Rain and dust must stay out of the joint between the two aluminium halves of a drone's motor housing, which close to 0.8 mm apart. Seen from above, with the rotor axis as origin, the joint follows a 90 mm disc and a 47 mm wide neck that ends at x = −68, where a tube enters and leads need an 18 mm gap. The housing walls are 2 mm thick, and 3 mm in the neck beyond x = −48. Two screws at (27.6, ±27.6) pass through 12 mm bosses and clamp on steel washers, 9 mm across and 0.8 mm thick, that lie in the joint. Behind the neck, four more screws clamp both halves on the 32 mm tube, which keeps them 0.8 mm apart there. The housing is opened for service and stands outdoors; 1,200 are needed a year.

The washers, and the tube behind the neck, fix the closed gap at 0.8 mm, so the rubber's thickness alone decides the squeeze. I take 1 mm EPDM sheet, which is pressed by a fifth and stands weather. Screw torque then can't crush it.

Its outer edge follows the housing. The land is 3 mm wide, 1 mm more than the disc's wall and as much as the neck's, and 5 mm at the neck's end. The spare 1 mm lies inside, so it makes up only for rubber placed too far out. Where the rubber sits 0.5 mm too far in, the outer 0.5 mm of the wall is bare, and the other 1.5 mm still seals. Round each screw the rubber fills the boss, with a 9 mm hole that locates the washer. The neck end is open by 18 mm for the leads. The rubber doesn't seal the tube, which only butts against the housing there: with the rubber alone, rain that runs in between the halves beside the tube can pass its end. So I have a bead of neutral-cure silicone laid all round the tube's end before the halves close on it, thick enough to squeeze out against the rubber on both sides. It cures overnight before the drone goes out in the rain. Opening the housing breaks the bead, so it is peeled off and laid afresh each time. The rubber is one flat outline, so a steel-rule die cuts it in a single stroke. It is bonded to one half and stays in place when the housing is opened.

CAD program (CadQuery, mm):

```python
"""Pod gasket."""

import math
import cadquery as cq

POD_D = 90
NECK_W, NECK_BLEND = 47, 12
TUBE_END = -68  # the rubber ends here: a bead of silicone, laid at assembly, seals the tube's end
BOSS_AT, BOSS_ANGLE, BOSS_D = 39, 45, 12
COVER_SCREWS = [(BOSS_AT * math.cos(math.radians(a)), BOSS_AT * math.sin(math.radians(a))) for a in (-BOSS_ANGLE, BOSS_ANGLE)]
ROOM_R = 5.5
CHANNEL_W = 18
CHANNEL_END = -63
GASKET_T, GASKET_W = 1, 3
GASKET_WASHER = (4.3, 9, 0.8)  # ISO 7089 M4, in the gasket: the cover's screws clamp on these


def pod_disc():
    """The round housing with its neck, seen from above."""
    neck = cq.Workplane("XY", origin=(TUBE_END, 0, 0)).box(-TUBE_END, NECK_W, GASKET_T, centered=(False, True, False))
    return (
        cq.Workplane("XY")
        .circle(POD_D / 2)
        .extrude(GASKET_T)
        .union(neck)
        .edges("|Z")
        .edges(cq.selectors.BoxSelector((-POD_D / 2, -NECK_W, -1), (-POD_D / 3, NECK_W, GASKET_T + 1)))
        .fillet(NECK_BLEND)
    )


def pod_room():
    """The round room, with the cover's screw bosses left standing."""
    bosses = cq.Workplane("XY").pushPoints(COVER_SCREWS).circle(BOSS_D / 2).extrude(GASKET_T)
    return (
        cq.Workplane("XY")
        .circle(POD_D / 2 - GASKET_W)
        .extrude(GASKET_T)
        .cut(bosses)
        .edges("|Z")
        .filter(lambda e: abs(e.Center().y) > 1)
        .fillet(ROOM_R)
    )


def lead_way():
    """The hollow of the neck, and the gap in the shoulder that the tube stops on."""
    hollow = (
        cq.Workplane("XY", origin=(CHANNEL_END, 0, 0))
        .box(-POD_D / 3 - CHANNEL_END, NECK_W - 2 * GASKET_W, GASKET_T, centered=(False, True, False))
        .edges("|Z and <X")
        .fillet(ROOM_R)
    )
    gap = (
        cq.Workplane("XY", origin=(TUBE_END, 0, 0))
        .rect(CHANNEL_W, CHANNEL_W)
        .extrude(GASKET_T)
        .edges("|Z")
        .fillet(ROOM_R)
    )
    return hollow.union(gap)


washers = cq.Workplane("XY").pushPoints(COVER_SCREWS).circle(GASKET_WASHER[1] / 2).extrude(GASKET_T)

result = pod_disc().cut(pod_room()).cut(lead_way()).cut(washers)
```
